- The running surface of a heavy vehicle's drive wheel: it must grip, and spare both floor and gearbox.
- Carried by a ductile-iron hub, 240 in diameter and 176 wide, with plain ends. It must never slip on the hub.
- Load 19.6 kN; about 64 m/min; pull up to 5.2 kN.
- The wheel is also turned on the spot under full load, which scrubs the whole width.
- Smooth, dry concrete indoors, 5 to 40 °C, two shifts.
- Around the wheel, the nearest fixed metal is 140 from its axis; keep 5 clear of it.
- 300 a year.

Soft rubber would flatten under 2 t, and scrubbing on the spot would tear it. Cast polyurethane of 93 Shore A carries more and resists abrasion, yet still gives a little over joints in the floor.

It covers the hub's full 176 mm width and, less its rounded edges, carries 19,620 / 172 = 114 N per millimetre. At 15 mm thick the wheel is 270 mm across and passes the nearest metal with 5 mm to spare.

The hub is blasted, primed and stood in the mould, and the tread is moulded straight onto it. The bond has an area of π × 240 × 176 = 132,700 mm², so the peak pull loads it with well under 0.1 MPa on average. The price is that a worn tread takes its hub with it. The outer edges are rounded to 2 mm. Wear life has to be tested.

The model, in FreeCAD:

```python
"""Tread."""

import FreeCAD as App
import Part
from FreeCAD import Vector

wheel_d, wheel_w = 270, 176
hub_d, tread_edge_r = 240, 2


def band(bore, outside, z, width):
    """A plain ring."""
    base = Vector(0, 0, z)
    return Part.makeCylinder(outside / 2, width, base).cut(Part.makeCylinder(bore / 2, width, base))


tread = band(hub_d, wheel_d, 0, wheel_w)
rims = [
    e for e in tread.Edges
    if isinstance(e.Curve, Part.Circle) and abs(e.Curve.Radius - wheel_d / 2) < 1e-6
]
tread = tread.makeFillet(tread_edge_r, rims)

result = tread
Part.show(result)
```
